The bell is the turning shell of a drone's outrunner motor: it holds the magnets and drives the propeller. Heights are on the rotor's axis, from the arm's centreline.

A steel ring with magnets, 69.4 mm outside, sits from z = 11 to 28 and is bonded in. The windings inside reach z = 30.5 and get hot. The fixed base's flange ends at z = 3.5, and its bearing tower, 26 mm across, at z = 32. Stay within 78 mm in diameter.

The shaft has a 13 mm seat below z = 38, with a 15 mm head above it that holds the bell down. The propeller hub stands on a flat face at z = 38, with four M3 screws on a 23 mm circle.

Loads: 114 N of upward thrust and 3.5 N m at peak, at up to 6,000 rpm. Rain and spray get in and must get out. We make 18,000 a year.

At 6,000 rpm what matters is that magnets and shaft run true to each other. I turn the bell from 6061-T6, with the magnet seat and the shaft's bore cut in one chucking. The magnets bring their own steel ring, so the bell need not carry flux and can be light.

The outside is 74 mm, which leaves 2.3 mm of wall round the magnets. They slide up to a step at z = 28. The bond has 3,700 mm² and sees 3.5/0.0347 = 101 N at peak torque, or 0.03 MPa.

The top is 4.5 mm thick. That gives the four M3 screws their thread and leaves 3 mm over the windings and 1.5 mm over the tower. The bore is 12.96 mm, a press fit on the shaft. Thrust goes up into the shaft's head, so the press fit need not hold it.

Six 10 mm vents in the top let cooling air through. The bottom edge stops 1.5 mm above the base, and water leaves there.

The part in CadQuery (millimetres):

```python
"""Motor bell."""

import cadquery as cq

MAGNET_D = 69.4
MAGNET_Z1 = 28
BELL_D, BELL_Z0, BELL_Z1, BELL_T = 74, 5, 38, 4.5
VENT_R, VENT_D = 25, 10  # cooling air through the bell
SHAFT_SEAT_D = 13
PROP_SCREW_R = 11.5

BELL_BORE = SHAFT_SEAT_D - 0.04  # pressed on the shaft
BELL_OUTSIDE = [(BELL_D / 2 - 0.4, BELL_Z0), (BELL_D / 2, BELL_Z0 + 0.4), (BELL_D / 2, BELL_Z1 - 2), (BELL_D / 2 - 2, BELL_Z1), (BELL_BORE / 2 + 0.3, BELL_Z1)]
BELL_INSIDE = [(BELL_BORE / 2, BELL_Z1 - 0.3), (BELL_BORE / 2, BELL_Z1 - BELL_T), (MAGNET_D / 2 - 1, BELL_Z1 - BELL_T), (MAGNET_D / 2 - 1, MAGNET_Z1),
               (MAGNET_D / 2 + 0.03, MAGNET_Z1), (MAGNET_D / 2 + 0.03, BELL_Z0 + 0.4), (MAGNET_D / 2 + 0.4, BELL_Z0)]

bell = (
    cq.Workplane("XZ")
    .polyline(BELL_OUTSIDE + BELL_INSIDE)
    .close()
    .revolve(360, (0, 0), (0, 1))
    .faces(">Z")
    .workplane(origin=(0, 0, BELL_Z1))
    .polarArray(PROP_SCREW_R, 45, 360, 4)
    .hole(3, BELL_T + 1.5)
    .faces(">Z")
    .workplane(origin=(0, 0, BELL_Z1))
    .polarArray(VENT_R, 30, 360, 6)
    .hole(VENT_D, BELL_T + 4)
)

result = bell
```
